When a drone's arm is unlocked, this part has to hold it open or folded. It slides along the arm's root and is pressed against a cam on the turning half of the hinge.

Distances are from the fold axis, back along the root:
- Root: a 14 mm bore that opens into the hinge's fork at 11.5 mm.
- Cam: two leaves, above and below the wires, with 45° ramps. They are cut for a nose of 2 mm radius, centred at 10.9 mm when seated.
- Spring: 13.5 mm outside, 10.3 inside, its front end at 25.5 mm. It gives 94 N seated and 107 N on the lobe.
- Guide screw: M2.5, from below at 22 mm, its tip 5.5 mm from the centre line.

It must move 1.8 mm back and 0.4 mm forward without turning. A 7 mm bundle of wires runs through the middle. The cam is 7075 aluminium, greased. Yearly need: 240.

This is a sliding part with a hole for wires, so I turn it as a tube and mill the rest. Phosphor bronze runs well on greased aluminium under 107 N.

The outside is 13.85 mm, which leaves 0.15 mm of play in the bore. The wire hole is 8 mm at the front and 10 mm behind, joined by a cone so that the bundle has no sharp step to rub on. The bundle bends at the front mouth of the hole each time the arm folds, and on a square edge it could chafe through, so the mouth is rounded to 0.5 mm all the way round. The ring left at the back, from 10 to 13.85 mm, takes the spring.

A 4 mm wide ridge with a 2 mm nose radius crosses the front, so it presses on both leaves at once. Above and below the hole it stops 0.6 mm short, which leaves room for the rounded mouth, and its ends are rounded to 0.5 mm too, so the wires meet no sharp edge there either. That leaves 1.8 mm of its crest to press on each leaf. The face beside it lies at 12.7 mm. It stays behind the fork's floor even 0.4 mm forward.

The guide slot is 2.7 mm wide and 4.7 mm long. Round a 2.5 mm screw that gives the 2.2 mm of travel. The screw's tip ends inside the wall, clear of the wires.

The model, in CadQuery:

```python
"""Detent plunger. A tube round the wires, with a ridge that rides on both leaves of the tongue."""

import math
import cadquery as cq

EDGE = 0.3
ROOT_THROAT = 10
NOSE_R, NOSE_X = 2, -10.9                                           # the plunger's ridge, seated
PLUNGER_D, PLUNGER_FACE, PLUNGER_BACK, PLUNGER_BORE, PLUNGER_WEB = 13.85, -12.7, -25.5, 8, 2
MOUTH_R, RIDGE_GAP = 0.5, 9.2                                       # rounding toward the wires, and the room between the ridge's ends
GUIDE_X = -22
GUIDE_SLOT = 2.7
PLUNGER_TRAVEL = (-1.8, 0.4)


def turned(profile):
    """Revolves a profile of (diameter, place along the axis)."""
    return cq.Workplane("XZ").polyline([(at, d / 2) for d, at in profile]).close().revolve(360, (0, 0), (1, 0))


step = PLUNGER_FACE - PLUNGER_WEB
p = turned([(ROOT_THROAT, PLUNGER_BACK), (PLUNGER_D - 2 * EDGE, PLUNGER_BACK), (PLUNGER_D, PLUNGER_BACK + EDGE), (PLUNGER_D, NOSE_X + NOSE_R), (PLUNGER_BORE, NOSE_X + NOSE_R),
            (PLUNGER_BORE, step), (ROOT_THROAT, step - (ROOT_THROAT - PLUNGER_BORE) / 2 * math.tan(math.radians(31)))])

face = cq.Workplane("XY", origin=(PLUNGER_FACE, 0, 0))
ridge = face.slot2D(2 * (NOSE_X - PLUNGER_FACE) + 2 * NOSE_R, 2 * NOSE_R).extrude(PLUNGER_D, both=True)
p = p.cut(face.box(PLUNGER_D, 2 * PLUNGER_D, 2 * PLUNGER_D, centered=(False, True, True)).cut(ridge))

# the ridge stops short of the hole, and both are rounded where the wires bend
p = p.cut(face.box(PLUNGER_D, 2 * PLUNGER_D, RIDGE_GAP, centered=(False, True, True)))
mouth = p.edges("%CIRCLE").filter(lambda e: abs(e.radius() - PLUNGER_BORE / 2) < 0.01 and e.Center().x > step + EDGE)
ridge_ends = p.faces("|Z").edges("not |Y")
p = p.newObject([*mouth.vals(), *ridge_ends.vals()]).fillet(MOUTH_R)

guide = (
    cq.Workplane("XY", origin=(GUIDE_X - sum(PLUNGER_TRAVEL) / 2, 0, 0))
    .slot2D(PLUNGER_TRAVEL[1] - PLUNGER_TRAVEL[0] + 2.5, GUIDE_SLOT)
    .extrude(-PLUNGER_D)
)

result = p.cut(guide)
```
